- Purpose: stop burning scraps from leaving a bee smoker's lid while smoke passes.
- Datum: the lid's axis, and the middle plane of a bead in the lid's collar.
- Collar, from below: bore radius 51.4 mm, then a groove that narrows it to 50.15 mm, 1.7 mm below the datum plane. Above that the bead widens to 51.15 mm, with a round inside of 0.75 mm radius.
- It goes in from below by hand and must come out again with a hooked tool, so that tar can be scraped from the lid.
- Smoke then leaves by a spout of about 150 mm²; the screen must not choke it as tar builds up.
- Loads: its own weight and knocks.
- 100,000 a year.

Tar builds up here, so the open area should be far above the spout's. I use 61 holes of 5 mm: 61 x 19.6 = 1,196 mm², eight times 150. At 11 mm pitch the webs are 6 mm, which keeps the disc firm to scrape. Scraps smaller than 5 mm can still pass.

The disc is stainless 304, 0.5 mm thick, so it withstands hot smoke and still bows by hand. Its radius of 49.5 mm passes the groove. Three lugs, 8 mm wide, reach 50.9 mm, so each catches by 0.75 mm and sits in the bead with slight play. Three short lugs need less force than a full rim would.

It is pierced and blanked in one stroke, with no bends. Any of the holes takes the hooked tool.

The model, in CadQuery:

```python
"""Screen. z = 0 is its underside, which rests 0.56 mm below the middle plane of the collar's bead."""

from math import radians, sin
import cadquery as cq

SHEET = 0.5  # can and lid, from mirror-finish coil
SCREEN_R, SCREEN_HOLE, SCREEN_PITCH, SCREEN_RINGS = 49.5, 5, 11, 4
LUGS, LUG_W, LUG_R = 3, 8, 50.9  # the screen's lugs spring in behind the groove


def sind(angle):
    return sin(radians(angle))


def honeycomb(rings, pitch):
    steps = range(-rings, rings + 1)
    return [(pitch * (i + j / 2), pitch * j * sind(60)) for i in steps for j in steps if abs(i + j) <= rings]


SCREEN_HOLES = honeycomb(SCREEN_RINGS, SCREEN_PITCH)


def screen_disc():
    lugs = cq.Workplane("XY").polarArray(SCREEN_R, 0, 360, LUGS).rect(LUG_W, LUG_W).extrude(SHEET)
    return (
        lugs
        .intersect(cq.Workplane("XY").circle(LUG_R).extrude(SHEET))
        .union(cq.Workplane("XY").circle(SCREEN_R).extrude(SHEET))
    )


screen = (
    screen_disc()
    .faces(">Z")
    .workplane(origin=(0, 0, 0))
    .pushPoints(SCREEN_HOLES)
    .hole(SCREEN_HOLE)
)

result = screen
```
